A gearmotor hangs its shaft down beside the steering gear of a tow tractor. This part joins the two; 150 a year.

- The gear has 80 teeth of module 2 and 20° pressure angle. The wheel must turn at a quarter of the motor shaft's speed. The centre distance is adjustable about 100 mm.
- Heights below the motor's mounting face: shaft shoulder 10 mm, gear teeth 19 to 37 mm, shaft end 30.5 mm, top of a bearing ring 40 mm. The ring lies directly underneath.
- The shaft is 14 mm in diameter, with a 5 × 16 mm key and an M5 thread in its end.
- Peak torque at the steered wheel is 60 N m, in both directions.
- It runs in the open with a film of grease.

A quarter of the speed needs 20 teeth on a 40 mm pitch circle. At peak, 60 N m on the gear's 80 mm radius loads the tooth with 750 N. Over the gear's 18 mm face that is about 65 MPa at the root. The flanks decide on hardening: their pressure is 190 × 2.5 × √(750 / (18 × 40) × 1.25), or about 540 MPa. 42CrMo4 bar, tempered to about 300 HB before cutting, stands some 700 MPa there, so it needs no later hardening.

I make the teeth 20 mm long, so they overlap the gear by 1 mm at each end. A 30 mm hub carries the bore up to the shaft's shoulder.

The end screw is the tight spot. Only 2 mm is left between the teeth and the bearing ring, while washer and screw head need 7 mm. A recess 20 mm wide and 7 mm deep takes both.

The blank is turned, the teeth hobbed and the keyway broached through. The key sees 15 N m, or about 2,100 N.

The model, in CadQuery:

```python
"""Steering pinion. z = 0 is the lower end of its teeth, 38 mm below the motor's mounting face; z points up to the motor."""

import math
import cadquery as cq

STEER_MODULE = 2
PINION_TEETH = 20
STEER_BACKLASH = 0.12
PINION_KEYWAY = (5, 9.3)
PINION = [(STEER_MODULE * (PINION_TEETH + 2), 20), (30, 28)], [(20, 7), (14, 28)]


def turned_outline(steps, inside=False, edge=0.5):
    """r, z along the outside or the inside of a turned piece. Free corners are chamfered, except at grooves."""
    starts = [0, *(z for _, z in steps)]
    rim = [1e3 if inside else -1e3, *(d / 2 for d, _ in steps), 1e3 if inside else -1e3]
    way = 1 if inside else -1  # toward the metal
    groove = [False, *(z - starts[k] < 2.2 and (rim[k] - rim[k + 1]) * way < 0 > (rim[k + 2] - rim[k + 1]) * way for k, (_, z) in enumerate(steps)), False]
    points = []
    for k, (d, z1) in enumerate(steps):
        r, z0 = d / 2, starts[k]
        free = [r > 0 and (rim[n] - r) * way > 1.2 * edge and not groove[n] for n in (k, k + 2)]
        points += [(r + way * edge, z0), (r, z0 + edge)] if free[0] else [(r, z0)]
        points += [(r, z1 - edge), (r + way * edge, z1)] if free[1] else [(r, z1)]
    return points


def length_of(steps):
    return steps[0][-1][1]


def half_section(outside, inside, edge=0.5):
    """The outline that is revolved about z to give a turned piece."""
    hollow = turned_outline(inside, True, edge)
    points = turned_outline(outside, False, edge) + hollow[::-1]
    return cq.Workplane("XZ").polyline(points).close()


def gear_outline(module, teeth, backlash, tip=1.0, root=1.25, phase=0.0):
    """Each tooth as three-point arcs (root fillet, 20 degree involute, tip, and back down); the first lies phase pitches from +x."""
    pitch = module * teeth / 2
    base, r_tip, r_root = pitch * math.cos(math.radians(20)), pitch + tip * module, pitch - root * module
    involute = lambda r: math.tan(a := math.acos(min(base / r, 1))) - a
    half = lambda r: (math.pi * module / 2 - backlash) / (2 * pitch) + involute(pitch) - involute(r)
    form = max(base, r_root + 0.35 * module)
    toe = min(half(form) + 0.3 * module / r_root, 0.95 * math.pi / teeth)
    flank = [(r_root, toe), (r_root + 0.28 * (form - r_root), half(form) + 0.35 * (toe - half(form))), *((r, half(r)) for r in (form, (form + r_tip) / 2, r_tip))]
    tooth = [*((r, -a) for r, a in flank), (r_tip, 0), *flank[::-1], (r_root, math.pi / teeth)]
    turns = [2 * math.pi * (k + phase) / teeth for k in range(teeth)]
    return [(r * math.cos(a + turn), r * math.sin(a + turn)) for turn in turns for r, a in tooth]


def toothed(points, length):
    """The prism within a gear's outline, up from z = 0."""
    ring = [*points, points[0]]
    outline = cq.Workplane("XY").moveTo(*ring[0])
    for k in range(0, len(points), 2):
        outline = outline.threePointArc(ring[k + 1], ring[k + 2])
    return outline.close().extrude(length)


def keyway(width, reach, length):
    """A hub's keyway toward +x, to DIN 6885."""
    return cq.Workplane("XY").box(reach, width, length, centered=(False, True, False))


# the teeth's outline reaches past the blank, which keeps its own tip diameter; the hub lies within the root circle
teeth = toothed(gear_outline(STEER_MODULE, PINION_TEETH, STEER_BACKLASH, tip=1.05), length_of(PINION))

result = (
    half_section(*PINION)
    .revolve(360, (0, 0), (0, 1))
    .intersect(teeth)
    .cut(keyway(*PINION_KEYWAY, length_of(PINION)))
)
```
